- Hides the screws that hold a robot's upper arm to its shoulder servo, one cap above and one below: 300 a year.
- Datum: the joint axis and the arm's mid-plane; x runs along the arm.
- It sits on an aluminium tongue, 24 mm wide, with a rounded end at x = -12. From x = 28 the tongue widens into a 60 mm round collar. Its sides follow the same 60 mm cylinder.
- A flat on the tongue, 29 mm from the mid-plane, carries four flush screws, centred 6.8 mm from the axis. It ends in a 1 mm step at x = 36.
- Below the tongue lies a fixed cover, up to 25.3 mm from the mid-plane. The cap turns over it.
- The column's flat face stands 24 mm from the axis. The arm swings 98° one way and 78° the other from pointing straight away from it.
- The screws must stay reachable for service. No load; wiped with 70% ethanol; no money for a mould.

This is an unloaded cover, so its shape follows its neighbours. At 300 a year without a mould, it is laser-sintered in PA12, smoothed and painted white.

The underside is the tongue's own shape, with 0.3 mm of play in plan and 0.2 mm on the round. That locates the cap, so thin transfer tape on the flat can hold it. It peels off when the screws are needed, and no fastener shows.

The skirt ends 27 mm from the mid-plane, 1.7 mm clear of the fixed cover. Along the arm the cap stops at 35.7 mm, 0.3 mm short of the step.

The column limits the width. At 34 mm wide with 3 mm corners, the cap passes the column's face by about 2.6 mm when the arm is fully folded. Over the flat it is 6 mm thick, and its outer edge is rounded by 2 mm.

The part in FreeCAD (millimetres):

```python
"""Shoulder cap."""

import FreeCAD as App
import Part
from FreeCAD import Vector
import math

X = Vector(1, 0, 0)
Z = Vector(0, 0, 1)
TUBE_D = 60
TONGUE_R = 12
TONGUE_TOP = 29
CAP_R, CAP_END = 18, 36


def outline(corners, z=0):
    """A face from square (x, y) or (x, y, radius) corners."""
    points = [Vector(c[0], c[1], z) for c in corners]
    bends = []
    for i, corner in enumerate(corners):
        p = points[i]
        r = corner[2] if corner[2:] else 0
        back = (points[i - 1] - p).normalize()
        ahead = (points[(i + 1) % len(points)] - p).normalize()
        middle = p + (back + ahead) * (r * (1 - math.sqrt(0.5)))
        bends.append((r, p + back * r, middle, p + ahead * r))

    edges = []
    for i, (r, start, middle, end) in enumerate(bends):
        edges.append(Part.LineSegment(bends[i - 1][3], start).toShape())
        if r:
            edges.append(Part.Arc(start, middle, end).toShape())
    return Part.Face(Part.Wire(edges))


def cap_seat(cap, root):
    """Takes the yoke's tongue out of a cap."""
    gap = 0.3
    side = TONGUE_R + gap
    root = root - gap
    plan = outline([
        (-side, -side, 11 + gap),
        (root, -side, 6 - gap),
        (root, -30),
        (50, -30),
        (50, 30),
        (root, 30),
        (root, side, 6 - gap),
        (-side, side, 11 + gap),
    ])
    tube = Part.makeCylinder((TUBE_D + 0.4) / 2, TUBE_D, X * -CAP_R, X)
    tongue = tube.common(plan.extrude(Z * TONGUE_TOP))
    return cap.cut(tongue)


cap = outline([
    (-CAP_R, -17, 16.5),
    (CAP_END - 0.3, -17, 3),
    (CAP_END - 0.3, 17, 3),
    (-CAP_R, 17, 16.5),
], 27).extrude(Z * 8)
top_edges = [e for e in cap.Edges if e.CenterOfMass.z > 27 + 8 - 0.01]
cap = cap.makeFillet(2, top_edges)
cap = cap_seat(cap, 28)

result = cap.removeSplitter()
Part.show(result)
```
